Two upright walls in a tracked robot's hull carry its drives. Datum: hull centre at axle height, x along, y up, mm.

- Floor at y −46: 4 mm dowels at x ±175, M4 screws at 0, ±95, ±190.
- Motors on the inboard face, pilot 26, four M5 on a 42 circle at 45°: track (−48, −16), flipper (144.7, −8.8).
- Outboard at the flipper motor: pinion bush 23 × 5.5. Its stirrup has 4 mm dowels 26.5 above and below, M5 screws 8 either side of each.
- Bearings: 55 × 10 at (200, 0); 32 × 7 at (−200, 0), with encoder screws M3 at y ±19.5.
- The opposite wall's 52 mm motors pass at (48, −16) and (−144.7, −8.8).
- Belt posts, M6: (−90, 15.5), (90, 21.8).
- Circuit board above y 14: M3 at x 0, ±66.
- Tooth force 3.7 kN.
- Ends: x ±218 at the floor, ±247 at mid-height.
- 60 a year.

The flipper's pinion and gear sit 56 mm apart and push with 3.7 kN, so their two seats must keep their distance. I put both in one piece and bore them in one set-up. That means milling from 6061 plate.

Eight millimetres of thickness holds the 5.5 mm bush from one side and leaves 2.5 mm of motor pilot on the other, so bush and motor share one centre. It also leaves 2 mm of metal each side of the M4 threads in the lower edge.

The opposite motors pass through 54 mm holes. At the track motor that leaves 3 mm above and below, between the floor and the board's shelf. The floor screws lie clear of there.

The small bearing goes in from inboard against a 1 mm lip. The large one has a plain through bore. Motor and belt-post screws are countersunk. The upper edge drops to y 14 over the middle 152 mm, where the board stands.

The model, in build123d:

```python
"""Bulkhead. Carries one track motor and one flipper motor, and a bearing of each flipper shaft; the other two motors pass through it."""

from math import ceil, cos, radians, sin
from typing import NamedTuple
from build123d import *

AXLE_Y = 200
SIDE_IN, SIDE_OUT = 87, 95
HULL_Z, PLATE = 46, 6
BULKHEAD_IN, BULKHEAD_OUT, BULKHEAD_TOP = 36, 44, 14
BOARD_T = 1.6
SPACER = 5
BOARD_HOLES = [(x, y) for x in (-40, 40) for y in (-66, 0, 66)]
CLUTCH_BEARING = (35, 55, 10)  # 6907
ENCODER_BEARING = (20, 32, 7)  # 6804
BONDED_SEAL = (4.9, 8.6, 1)
PINION_BUSH = (20, 23, 29.8, 5.5, 1.5)
DOWEL = (4, 10)
PITCH = {2: 0.4, 2.5: 0.45, 3: 0.5, 4: 0.7, 5: 0.8, 6: 1, 8: 1.25}
CLEARANCE = {2: 2.4, 2.5: 2.9, 2.9: 3.4, 3: 3.4, 4: 4.5, 5: 5.5, 6: 6.6, 8: 9}
CAP = "ISO4762"
BUTTON = "ISO7380"
SUNK = "ISO10642"
CAP_HEAD = {2: 3.8, 2.5: 4.5, 3: 5.5, 4: 7, 5: 8.5, 6: 10}
DRIVE_MOTOR_D = 52
DRIVE_PILOT_D = 26
TRACK_MOTOR_AT = (-48, -16)
TENSIONERS_AT = [(-86, 15.5), (86, 21.8)]
TENSIONER_THROW = 4
FLIPPER_MODULE, FLIPPER_TEETH, FLIPPER_PINION_TEETH, FLIPPER_MESH = 2, 39, 17, 189


def polar(radius, angle, centre=(0, 0)):
    return centre[0] + radius * cos(radians(angle)), centre[1] + radius * sin(radians(angle))


def up(z):
    return Pos(0, 0, z)


def spin(angle):
    return Rot(0, 0, angle)


def ring(diameter, count, z, first=0, down=False):
    """Seats on a bolt circle."""
    return [spin(first + 360 * k / count) * Pos(diameter / 2, 0, z) * (OVER if down else HERE) for k in range(count)]


Z = Vector(0, 0, 1)
HERE = Location()
OVER = Rot(180, 0, 0)
SIDEWAYS = Location(Plane.YZ)
BOTH = [HERE, spin(180)]
AXLES = [Pos(-AXLE_Y, 0), Pos(AXLE_Y, 0)]
FLIPPER_MOTOR_AT = polar(FLIPPER_MODULE * (FLIPPER_TEETH + FLIPPER_PINION_TEETH) / 2, FLIPPER_MESH, (AXLE_Y, 0))
TRACK_MOTOR, FLIPPER_MOTOR = Pos(*TRACK_MOTOR_AT, BULKHEAD_IN), Pos(*FLIPPER_MOTOR_AT, BULKHEAD_IN)
STIRRUP = Pos(*FLIPPER_MOTOR_AT)
TENSIONERS = [Pos(*at) * turn for at, turn in zip(TENSIONERS_AT, BOTH[::-1])]
FLOOR_DOWELS = [Pos((BULKHEAD_IN + BULKHEAD_OUT) / 2, y, 2 - HULL_Z) for y in (-175, 175)]
STIRRUP_DOWELS = ring(53, 2, BULKHEAD_OUT, 90)
ENCODER = Pos(-AXLE_Y, 0, BULKHEAD_IN) * OVER
MAIN_BOARD = up(BULKHEAD_TOP + SPACER)
QUARTERS = [(1, 1), (-1, 1), (-1, -1), (1, -1)]


class Screws(NamedTuple):
    """A set of like screws. Each seat is under a head, with z out of the work; the thread begins grip below it."""
    standard: str
    d: float
    length: float
    grip: float
    seats: list

    def at(self, *places):
        return self._replace(seats=[place * seat for place in places for seat in self.seats])


SEALED_GRIP = PLATE + BONDED_SEAL[2]  # screws that pass the floor inside its sealed rim have a bonded seal under the head
BULKHEAD_SCREWS = Screws(BUTTON, 4, 16, SEALED_GRIP, [Pos((BULKHEAD_IN + BULKHEAD_OUT) / 2, y, -HULL_Z - SEALED_GRIP) * OVER for y in range(-190, 191, 95)])
DRIVE_MOTOR_SCREWS = Screws(SUNK, 5, 16, BULKHEAD_OUT - BULKHEAD_IN, ring(42, 4, BULKHEAD_OUT - BULKHEAD_IN, 45))
ENCODER_SCREWS = Screws(CAP, 3, 16, 10, ring(39, 2, 10, 90))
TENSIONER_SCREWS = Screws(SUNK, 6, 20, SIDE_OUT - SIDE_IN, [Pos(TENSIONER_THROW, 0, SIDE_OUT), Pos(TENSIONER_THROW, 0, BULKHEAD_IN) * OVER])
STIRRUP_SCREWS = Screws(CAP, 5, 20, 13, [Pos(a * 8, b * 26.5, BULKHEAD_OUT + 13) for a, b in QUARTERS])
BOARD_SCREWS = Screws(CAP, 3, 12, BOARD_T + SPACER, [Pos(x, y, BOARD_T) for x, y in BOARD_HOLES])


def outline(points):
    """A closed outline through (x, y) or (x, y, corner radius)."""
    with BuildSketch() as sketch:
        Polygon(*[point[:2] for point in points], align=None)
        for x, y, radius in (point for point in points if len(point) == 3 and point[2]):
            fillet(sketch.vertices().sort_by_distance((x, y, 0))[0], radius)
    return sketch.sketch


def pad(sketch, z0, z1, *places, mode=Mode.ADD):
    """Extrudes a sketch from z0 to z1, at each of the places."""
    prism = extrude(up(z0) * sketch, z1 - z0, dir=Z, mode=Mode.PRIVATE)
    with Locations(*places or [HERE]):
        add(prism, mode=mode)


def boss(diameter, z0, z1, *places, mode=Mode.ADD):
    with Locations(*[place * up((z0 + z1) / 2) for place in places or [HERE]]):
        Cylinder(diameter / 2, z1 - z0, mode=mode)


def bore(diameter, z0, z1, *places):
    boss(diameter, z0, z1, *places, mode=Mode.SUBTRACT)


def turned(profile, *places, mode=Mode.ADD):
    """Revolves a closed profile of (diameter, z) or (diameter, z, chamfer)."""
    corners, points = [Vector(p[0] / 2, p[1]) for p in profile], []
    for k, (corner, given) in enumerate(zip(corners, profile)):
        neighbours = (corners[k - 1], corners[(k + 1) % len(corners)])
        points += [corner + (n - corner).normalized() * given[2] for n in neighbours] if len(given) == 3 else [corner]
    solid = revolve(Plane.XZ * outline([(p.X, p.Y) for p in points]), Axis.Z, mode=Mode.PRIVATE)
    with Locations(*places or [HERE]):
        add(solid, mode=mode)


def seat(diameter, mouth, floor, *places):
    """A bore with a lead-in at its mouth."""
    lead = 0.5 if floor > mouth else -0.5
    turned([(0, mouth), (diameter + 1, mouth), (diameter, mouth + lead), (diameter, floor), (0, floor)], *places, mode=Mode.SUBTRACT)


def clear(screws, sunk=0, past=0):
    """Clearance holes, with their countersinks, or with counterbores sunk deep."""
    bore(CLEARANCE[screws.d], -screws.grip - past, 0, *screws.seats)
    if screws.standard == SUNK:
        turned([(0, 0), (2.24 * screws.d, 0), (screws.d, -0.62 * screws.d), (0, -0.62 * screws.d)], *screws.seats, mode=Mode.SUBTRACT)
    if sunk:
        bore(ceil(2 * CAP_HEAD[screws.d] + 1) / 2, 0, sunk, *screws.seats)


def thread_end(screws):
    return screws.length + ceil(3 * PITCH[screws.d] + 0.1) / 2


def tap(screws, through=0):
    """Tapped holes: blind, with the tap drill running on, or through so much metal."""
    end = screws.grip + through if through else thread_end(screws)
    bore(screws.d, -end, -screws.grip, *screws.seats)
    if not through:
        bore(screws.d - PITCH[screws.d], -end - 2 * PITCH[screws.d], -end, *screws.seats)


def dowel_holes(*places, depth=DOWEL[1] / 2 + 1):
    """Reamed into both sides of the joint on which each place lies."""
    bore(DOWEL[0], -depth, depth, *places)


thickness = BULKHEAD_OUT - BULKHEAD_IN
with BuildPart() as part:
    pad(outline([(-208, -HULL_Z), (208, -HULL_Z), (236, -16, 8), (236, 16, 8), (216, 35, 8), (184, 35, 8), (178, 30, 8), (76, 30, 6), (76, BULKHEAD_TOP, 4.5),
                 (-76, BULKHEAD_TOP, 4.5), (-76, 26, 6), (-226, 26, 10), (-226, -26, 8)]), BULKHEAD_IN, BULKHEAD_OUT)
    seat(DRIVE_PILOT_D, 0, thickness, TRACK_MOTOR)
    seat(DRIVE_PILOT_D, 0, thickness - PINION_BUSH[3], FLIPPER_MOTOR)
    seat(PINION_BUSH[1], thickness, 0, FLIPPER_MOTOR)
    seat(CLUTCH_BEARING[1], BULKHEAD_OUT, BULKHEAD_IN, AXLES[1])
    seat(ENCODER_BEARING[1], BULKHEAD_IN, BULKHEAD_IN + ENCODER_BEARING[2], AXLES[0])
    bore(ENCODER_BEARING[1] - 3, BULKHEAD_IN, BULKHEAD_OUT, AXLES[0])
    bore(DRIVE_MOTOR_D + 2, BULKHEAD_IN, BULKHEAD_OUT, *[Pos(-y, z) for y, z in (TRACK_MOTOR_AT, FLIPPER_MOTOR_AT)])
    dowel_holes(*[STIRRUP * place for place in STIRRUP_DOWELS], depth=thickness)
    dowel_holes(*[SIDEWAYS.inverse() * place for place in FLOOR_DOWELS])
    clear(DRIVE_MOTOR_SCREWS.at(TRACK_MOTOR, FLIPPER_MOTOR))
    clear(TENSIONER_SCREWS.at(*TENSIONERS))
    for screws in (ENCODER_SCREWS.at(ENCODER), STIRRUP_SCREWS.at(STIRRUP)):
        tap(screws, thickness)
    for screws in (BULKHEAD_SCREWS, BOARD_SCREWS.at(MAIN_BOARD)):
        tap(screws.at(SIDEWAYS.inverse()))

result = part.part
```
